This upright panel parts the centre bay of a dresser from the right-hand bay and carries the ends of six drawer frames, with about 850 N coming down through it in a heated bedroom. Heights run from the floor and depths from its front edge: the frames are 18 mm thick, reach 4.5 mm past the bays' faces and run back to 420 mm, with their tops at 148, 376 and 666 mm on the right and at 130, 376 and 666 mm in the centre, where the middle frame starts 24 mm back. Two rails and two stiles 18 mm wide close on the front edge, with 8 mm dowels standing out 15 mm at heights of 100, 259, 459, 618 and 718 mm; the top lies at 813 mm, its dowels reaching 18 mm down at depths of 20 and 320 mm, a thin back is screwed on at 200, 485 and 770 mm, and 400 panels are needed a year.

The panel must hold frames on both faces and keep its size through the seasons, so it is 18 mm veneered plywood, as wide as the stiles. It is sawn, routed from each face and bored in a jig.

The housings are 5 mm deep, which leaves the frames 0.5 mm of room at the floor. Where two meet back to back, 8 mm of sheet remains. Over 420 mm of depth, 850 N gives only 0.25 N/mm² there.

They are 18.2 mm high and run out at the back. At the front most run out too, so the cutter's round corners fall outside the panel. The middle one in the centre bay stops 18.5 mm behind the front edge. That is 5.5 mm ahead of its frame, so the frame's square corner clears the 5.5 mm radius and little open groove shows.

The dowel holes are 8.1 mm wide and 1 mm deeper than the dowels reach.

CAD program (FreeCAD, mm):

```python
"""Right partition. z = 0 is the floor; y = 0 lies 170 mm behind the panel's front edge, and +y runs to the back."""

import FreeCAD as App
import Part
from FreeCAD import Vector

DEPTH = 508
HEIGHT = 838
FIT = 0.2  # room in a glued groove
GAP = 2  # round fronts and doors
PANEL_T = 18  # maple-veneered plywood
TOP_T = 25
CASE_H = HEIGHT - TOP_T
COVE_H = 25
FACE_Y, FACE_T = -202, 32  # front of posts, rails and stiles
POST_H = CASE_H - COVE_H
FRONT_Y = FACE_Y + FACE_T  # back of shut fronts and doors
BACK_T = 4
BACK_Y = DEPTH / 2 - BACK_T
RAIL_H = 60
SILL_Z, DOOR_OPENING = 130, 458
WAIST_Z = SILL_Z + DOOR_OPENING
RAIL_Z = (SILL_Z - RAIL_H, WAIST_Z)  # undersides of the two front rails
UPPER_STILE_H = POST_H - WAIST_Z - RAIL_H
NOTCH_R = 5.5  # the router's corner in housings, notches and mortises
BACK_SCREW_Z = (200, 485, 770)
DOWEL_D, DOWEL_L, DOWEL_IN_TOP = 8, 30, 12
TOP_DOWEL_Y = (-150, 150)
STILE_DOWEL_Z = (-100, 100)
FRAME_T = 18
HOUSING = 5
SETBACK = 24  # the trays shut this much further in, behind the doors
DOOR_H = DOOR_OPENING - 2 * GAP
DEEP_H = (DOOR_H - GAP) / 2  # height of a deep front
LEVELS = (SILL_Z + FRAME_T, SILL_Z + FRAME_T + DEEP_H + GAP, WAIST_Z + RAIL_H + FRAME_T)  # tops of the frames
CENTRE_LEVELS = (SILL_Z, *LEVELS[1:])
DOOR_Z = SILL_Z + DOOR_OPENING / 2
PILOT = 2.1
DOWEL_HOLE = DOWEL_D + 0.1
FACE_DOWEL_Z = [*[z + RAIL_H / 2 for z in RAIL_Z], *[DOOR_Z + z for z in STILE_DOWEL_Z], POST_H - UPPER_STILE_H / 2]


def housings(outer):
    """In a partition's outer or inner face: each frame's level, and where its housing starts. The upper tray's is stopped."""
    levels, setbacks = (LEVELS, (0, 0, 0)) if outer else (CENTRE_LEVELS, (0, SETBACK, 0))
    return [(z, FRONT_Y + setback - NOTCH_R) for z, setback in zip(levels, setbacks)]


hand = 1

part = Part.makeBox(PANEL_T, BACK_Y - FRONT_Y, CASE_H, Vector(-PANEL_T / 2, FRONT_Y, 0))

# housings
housing = Part.makeBox(HOUSING, DEPTH, FRAME_T + FIT)
housing = housing.makeFillet(NOTCH_R, [e for e in housing.Edges if abs(e.Curve.Direction.x) > 0.9])
for face in (-1, 1):
    x = PANEL_T / 2 - HOUSING if face == 1 else -PANEL_T / 2
    for z, y in housings(face == hand):
        part = part.cut(housing.translated(Vector(x, y, z - FRAME_T)))

# dowels for the top
top_dowels = [
    Part.makeCylinder(DOWEL_HOLE / 2, DOWEL_L - DOWEL_IN_TOP + 1, Vector(0, y, CASE_H), Vector(0, 0, -1))
    for y in TOP_DOWEL_Y
]

# pilots for the back
back_pilots = [
    Part.makeCylinder(PILOT / 2, 22, Vector(0, BACK_Y, z), Vector(0, -1, 0))
    for z in BACK_SCREW_Z
]

# The dowels in its front edge set its place on the rails, and carry the stiles.
face_dowels = [
    Part.makeCylinder(DOWEL_HOLE / 2, DOWEL_L / 2 + 1, Vector(0, FRONT_Y, z), Vector(0, 1, 0))
    for z in FACE_DOWEL_Z
]

result = part.cut(top_dowels + back_pilots + face_dowels)
Part.show(result)
```
